A rigid PVC handle cover on a pair of pliers is hard on the palm and fingers, which squeeze it with 300 N many times a day and 600 N at worst, sometimes wet or oily. With x measured from the pliers' pivot and z from the cover's mid plane, it has an outer recess from x=29 to 141, 1.9 mm deep, and an inner one from x=66 to 132, 1.5 mm deep, both 1.4 mm deep on the faces; four 1.5 mm passages at x=84 and 102, z=±6.8, join them, and two windows 2 mm wide at x=126 open into the bore, which must stay clear for a steel tang. Design the cushioning that fills these spaces without standing above the cover's skin, for 200,000 covers a year.

Both recesses are joined by passages, so one shot of elastomer can fill them. I choose TPU, moulded directly over the cover, because it fuses to clean PVC without a primer. That bond still needs a peel test. The four strands left in the passages also tie the two pads together through the cover.

The outer pad takes the palm, thumb and fingers. Four hollows, 0.7 mm deep at the mid plane, leave about 1.2 mm of material under them there and 0.9 mm on the rounded flanks, and blend over 3.5 mm into ridges level with the skin, so there is no sharp step from one finger to the next. The first hollow starts at x=33, behind the pad's slanted front edge, so the pad meets the cover level there. Started at x=24, ahead of the pad, it would be at full depth by x=27.5, and the cover's hard edge at x=29 would stand 0.7 mm proud under the hand. The inner pad is smooth and lies 0.5 mm below the skin on the inside, which leaves it 1 mm thick.

The material also fills the two windows at x=126, but stops at the bore's wall, so the tang's room stays free. For that, a steel bar must fill the bore during the shot.

The part in FreeCAD (millimetres):

```python
"""Soft layer. Both pads and the links between them, in one shot of elastomer."""

import FreeCAD as App
import Part
from FreeCAD import Vector
from math import prod, radians, sin, tan

THICK = 12
TANG = (
    (2, -2, 17, 7.3, 1, 1),
    (18, 3, 17, 6.9, 1, 1),
    (34, 8.4, 18.3, 5.9, 0.9, 0.9),
    (50, 12, 20.9, 5.3, 0.8, 0.75),
    (66, 14.9, 22.8, 5, 0.75, 0.7),
    (82, 16.8, 23.8, 4.8, 0.75, 0.7),
    (98, 17.4, 23.9, 4.7, 0.75, 0.7),
    (114, 17, 23, 4.6, 0.75, 0.7),
    (130, 15.7, 21.3, 4.5, 0.75, 0.7),
    (146, 13.6, 18.8, 4.3, 0.75, 0.7),
    (162, 10.6, 15.5, 4.1, 0.75, 0.7),
)
FORGE_DRAFT = 5
BOND_GAP = 0.3  # a side: adhesive takes up the forged tang's scatter
GRIP = (
    (0, 3.3, 19, 8.3, 1, 1, 12),
    (16, 3.7, 19.8, 8.7, 1, 1, 12),
    (32, 5.4, 21.3, 8.9, 0.85, 0.87, 12),
    (48, 7.9, 24.2, 9.1, 0.8, 0.75, 13.5),
    (64, 11.1, 26.6, 9.1, 0.8, 0.7, 16),
    (80, 13.4, 28.1, 9, 0.8, 0.7, 18.3),
    (96, 14.2, 28.5, 8.8, 0.8, 0.7, 19.1),
    (112, 13.5, 27.1, 8.5, 0.8, 0.7, 18.1),
    (128, 12, 25.3, 8.2, 0.8, 0.7, 16.4),
    (144, 10, 24.3, 7.9, 0.75, 0.7, 15.2),
    (163, 7.5, 22, 7.6, 0.75, 0.7, 13.8),
)
MOULD_DRAFT = 1  # on the steps; the rounded skin has draft of its own
RECESS_DEPTH = (1.5, 1.9, 1.4)  # under the pads: inside, outside and on the faces
PAD_SINK = (0.5, 0.8, 0.3)  # the inner pad lies this far under the skin
FINGER_HOLLOWS = ((33, 55), (62, 90.5), (93.5, 112), (114.5, 141.5))  # from x to x along the outer pad; the first starts behind the pad's front edge, which stays level with the cover
FINGER_DEPTH, FINGER_BLEND, FINGER_ROWS = 0.7, 3.5, range(20, 147)
FINGER_LIFT, FINGER_RIM, FINGER_FLATTEN = 0.2, 0.7, 0.15  # their floor leaves the skin at the ridges, and at a rim beside the cover's bare stripe between the pads
CHANNELS, CHANNEL_D, CHANNEL_Z = (84, 102), 1.5, 6.8  # they feed the inner pad and key both pads
CHANNEL_Y = (12, 27)
STEADY, STEADY_W = (126, 20.3), 2  # a pin and a saddle hold the core bar here while the cover is moulded; the pads then fill their windows
OUTER_PAD = [(22.5, 27, 0), (38.5, 11.3, 6), (52.3, 12.8, 3), (53.8, 15.8, 0.5), (87, 22.9, 120), (138.8, 18.2, 4), (144, 32, 0), (40, 36, 0)]
INNER_PAD = [(66.5, 5, 0), (132, 5, 0), (132.5, 14.2, 1), (91.5, 19.2, 120), (66, 14.9, 1.5)]


def section(draft, x, inner, outer, high, full_in, full_out, crown=None):
    """A rounded section across X, drafted from the mid plane. Fullness 0.55 is an ellipse, 1 is nearly square."""
    crown, edges = crown or (inner + outer) / 2, []
    inside, outside = (inner, full_in), (outer, full_out)
    for (side, full), z in ((inside, high), (outside, high), (outside, -high), (inside, -high)):
        lean = full * high * tan(radians(draft)) * (1 if side < crown else -1)
        points = [(x, side, 0), (x, side + lean, full * z), (x, crown + full * (side + lean - crown), z), (x, crown, z)]
        if (side < crown) != (z > 0):
            points.reverse()  # so that the edges run head to tail
        curve = Part.BezierCurve()
        curve.setPoles([Vector(*point) for point in points])
        edges.append(curve.toShape())
    return Part.Wire(edges)


def body(rows, inset=(0, 0, 0), draft=0):
    """A loft through the rows, set in on the inside, the outside and the faces."""
    sections = [section(draft, x, a + inset[0], b - inset[1], h - inset[2], *form) for x, a, b, h, *form in rows]
    return Part.makeLoft(sections, True, False, False, 8)


def zone(corners):
    """A rounded plan outline, carried right through the grip's height; it widens toward both faces, for draft."""
    points = [Vector(x, y, 0) for x, y, _ in corners]
    bends = []
    for i, (_, _, radius) in enumerate(corners):
        point = points[i]
        start = middle = end = point
        if radius:
            back = (points[i - 1] - point).normalize()
            ahead = (points[(i + 1) % len(points)] - point).normalize()
            half_angle = back.getAngle(ahead) / 2
            reach = radius / tan(half_angle)
            start, end = point + back * reach, point + ahead * reach
            middle = point + (back + ahead).normalize() * (radius / sin(half_angle) - radius)
        bends.append((start, middle, end))
    edges = []
    for i, (start, middle, end) in enumerate(bends):
        edges.append(Part.LineSegment(bends[i - 1][2], start).toShape())
        if corners[i][2]:
            edges.append(Part.Arc(start, middle, end).toShape())
    outline = Part.Wire(edges)
    wide = outline.makeOffset2D(THICK * tan(radians(MOULD_DRAFT)), join=2).Wires[0]
    half = Part.makeLoft([outline, wide.translated(Vector(0, 0, THICK))], True)
    return half.fuse(half.mirror(Vector(0, 0, 0), Vector(0, 0, 1)))


def bore():
    """The room for the tang and its adhesive."""
    return body(TANG, (-BOND_GAP, -BOND_GAP, -BOND_GAP), FORGE_DRAFT)


def recesses():
    """The room that the cover leaves for the two pads."""
    return zone(OUTER_PAD).fuse(zone(INNER_PAD)).cut(body(GRIP, RECESS_DEPTH))


def channels():
    """The channels over and under the bore, and the hole of the pin that steadies the core bar from the inside."""
    start, end = CHANNEL_Y
    along = Vector(0, 1, 0)
    pin = Part.makeCylinder(STEADY_W / 2, STEADY[1] - STEADY_W - start, Vector(STEADY[0], start, 0), along)
    return pin.multiFuse([
        Part.makeCylinder(CHANNEL_D / 2, end - start, Vector(x, start, z), along)
        for x in CHANNELS for z in (CHANNEL_Z, -CHANNEL_Z)
    ])


def saddle():
    """The window of the saddle that steadies the core bar from the outside."""
    (x, y), half = STEADY, STEADY_W / 2
    return zone([(x - half, y, 0), (x + half, y, 0), (x + half, CHANNEL_Y[1], 0), (x - half, CHANNEL_Y[1], 0)])


def finger_row(x):
    """A row of the finger hollows' floor: it follows a cubic through the grip's nearest rows, and dips under the skin in a soft wave."""
    near = sorted(GRIP, key=lambda row: abs(row[0] - x))[:4]
    weights = [prod((x - b[0]) / (a[0] - b[0]) for b in near if b is not a) for a in near]
    _, inner, outer, high, full_in, full_out, crown = [sum(w * v for w, v in zip(weights, column)) for column in zip(*near)]
    way_in = max(0, *(min(x - a, b - x, FINGER_BLEND) for a, b in FINGER_HOLLOWS))
    dip = sin(radians(90 * way_in / FINGER_BLEND)) ** 2
    return (x, inner - FINGER_RIM, outer + FINGER_LIFT - dip * (FINGER_LIFT + FINGER_DEPTH), high + FINGER_RIM, full_in, full_out - dip * FINGER_FLATTEN, crown)


def hollows():
    """The finger hollows of the outer pad, and the step down to the inner pad."""
    floor = body([finger_row(x) for x in FINGER_ROWS])
    return zone(OUTER_PAD).cut(floor).fuse(zone(INNER_PAD).cut(body(GRIP, PAD_SINK)))


result = (
    channels()
    .fuse(saddle())
    .cut(bore())
    .fuse(recesses())
    .common(body(GRIP))
    .cut(hollows())
)
Part.show(result)
```
